Two of these strips face each other in the arc chute of a load-break cutout, and hold the tip of a blade while the worker pulls the fuse holder open. We need 40,000 a year.

Take x from the chute's rear edge and heights from the blade's middle plane. The strip is riveted to a steel bracket whose face is at height 1.5 and whose front edge is at x = 18; the bracket's holes are at x = 10.5, 5 mm to each side of the middle line.

Closed, the blade's tip, 3 mm thick, stands between x = 32 and 65. It must lie loose there, since it drops straight down when the fuse blows. Pulled outward, it must be held until about x = 79 and then let go at once. On closing it comes back in from the outer end.

A coil spring presses on the strip's back at x = 67 with 15 N. The pair carries 50 A for a fraction of a second. The pocket is 27 mm wide and ends at x = 86.

The blade has to be free at rest yet caught when pulled, so the strip has two zones. From x = 26 to 73 it runs 2.2 mm from the middle plane; the pair leaves 4.4 mm, and the 3 mm blade can fall out between them. Then it steps in at 45° until both strips meet. This is the catch, which ends at x = 79.

Beyond it the end flares out by 3.2 mm over 6 mm. This slope is gentler than the catch, so the blade goes in more easily than it comes out.

Phosphor bronze conducts and springs. At 0.8 mm thick, opening the catch by half the blade's thickness, 59 mm from the bracket's edge, takes only 3 x 110,000 x 0.85 x 1.5 / 59³ = 2 N a strip. The coil gives most of the grip. Two strips 20 mm wide carry 50 / 32 = 1.6 A/mm².

The part is sheared from strip of its own width and formed on a multi-slide. Two 3.2 mm holes take the rivets.

CAD program (CadQuery, mm):

```python
"""Arc contact. x runs from the chute's rear edge; z = 0 lies 0.4 mm, half the strip's thickness, off the blade's middle plane on this strip's side."""

import math

import cadquery as cq

STRIP_RIVETS = [(10.5, 5), (10.5, -5)]
SMALL_HOLE = 3.2
BRACKET_T = 3
STRIP_T, STRIP_W, STRIP_R, STRIP_GAP = 0.8, 20, 1.6, 4.4  # the blade lies loose between the strips
STRIP_PATH = [(4, BRACKET_T / 2), (20, BRACKET_T / 2), (26, STRIP_GAP / 2), (73, STRIP_GAP / 2), (75.2, 0), (79, 0), (85, 3.2)]  # catch and lead-in


def bent_strip(path, thickness, radius, width):
    """A strip along a path in XZ, with this inner radius at its bends."""
    headings = [math.atan2(z1 - z0, x1 - x0) for (x0, z0), (x1, z1) in zip(path, path[1:])]
    upper, lower, bends = [], [], []
    for (x, z), a, b in zip(path, headings[:1] + headings, headings + headings[-1:]):
        mitre = thickness / 2 / math.cos((b - a) / 2)
        dx, dz = -mitre * math.sin((a + b) / 2), mitre * math.cos((a + b) / 2)
        upper.append((x + dx, z + dz))
        lower.append((x - dx, z - dz))
        # an upward bend has its inner side on top
        inner, outer = (upper[-1], lower[-1]) if b > a else (lower[-1], upper[-1])
        bends.append((inner, radius))
        bends.append((outer, radius + thickness))

    strip = cq.Workplane("XZ").polyline(upper + lower[::-1]).close().extrude(width / 2, both=True)
    for (x, z), r in bends[2:-2]:  # the ends stay square
        strip = strip.edges("|Y").edges(cq.selectors.NearestToPointSelector((x, 0, z))).fillet(r)
    return strip


result = (
    bent_strip(STRIP_PATH, STRIP_T, STRIP_R, STRIP_W)
    .copyWorkplane(cq.Workplane("XY", origin=(0, 0, STRIP_GAP)))
    .pushPoints(STRIP_RIVETS)
    .hole(SMALL_HOLE)
)
```
